Three screw actuators move parts of our wheelchair, and each is pinned at both ends. I want one pin for all six places, so 600 a year.

At every place the actuator's eye is 20 mm wide with a 10 mm bore. It sits between two steel plates, 5 mm thick and 21 mm apart, with 10.2 mm holes. The actuator gives 4 kN, 5 kN at peak, in both directions, and the eye swings slowly on the pin. Splashes reach it. A mechanic must be able to draw the pin with simple tools, from one side, after taking off whatever secures it on the other.

The pin is turned from 17-4PH stainless bar, bought aged to H1150, so it needs no heat treatment after turning and no coating on a surface that slides. It goes in greased, because bare stainless can gall.

Its shank is 9.94 mm, an easy fit in the 10 mm eye. A head of about 16 mm by 3 mm stops it on one side. On the other, a groove 8 mm in diameter takes a standard 1 mm snap clip. The groove starts 31.3 mm from the head: the plates and gap make 31 mm, and 0.3 mm is end play. A chamfered tip helps it find the holes.

Shear is light, 2,500/78 = 32 MPa in each plane. Bending decides. With the load spread over the eye and taken at the plates' middles, 5 kN gives 20 N m and about 207 MPa. Annealed 303 machines more easily and typically yields near 240, but some bar only near 190, so the peak would have no sure margin; at the rated 4 kN it is 166 MPa. On the weakest bar the peak would be 17 MPa over yield, and a bent pin is hard to draw. So the steel is 17-4PH: at H1150 it yields at 725 MPa or more, 3.5 times the peak.

CAD program (CadQuery, mm):

```python
"""Clevis pin, of 17-4PH stainless aged to H1150."""

import cadquery as cq

ACTUATOR_PIN = 10
LUG_T = 5
LUG_GAP = 21

diameter = ACTUATOR_PIN - 0.06
grip = LUG_GAP + 2 * LUG_T
groove = 8
clip = 1

r, a = diameter / 2, -grip - 0.3
result = (
    cq.Workplane("XZ")
    .polyline([(0, 3), (r + 2.5, 3), (r + 3, 2.5), (r + 3, 0), (r, 0), (r, a), (groove / 2, a), (groove / 2, a - clip - 0.05),
               (r, a - clip - 0.05), (r, a - 3.2), (r - 0.8, a - 4), (0, a - 4)])
    .close()
    .revolve(360, (0, 0, 0), (0, 1, 0))
)
```
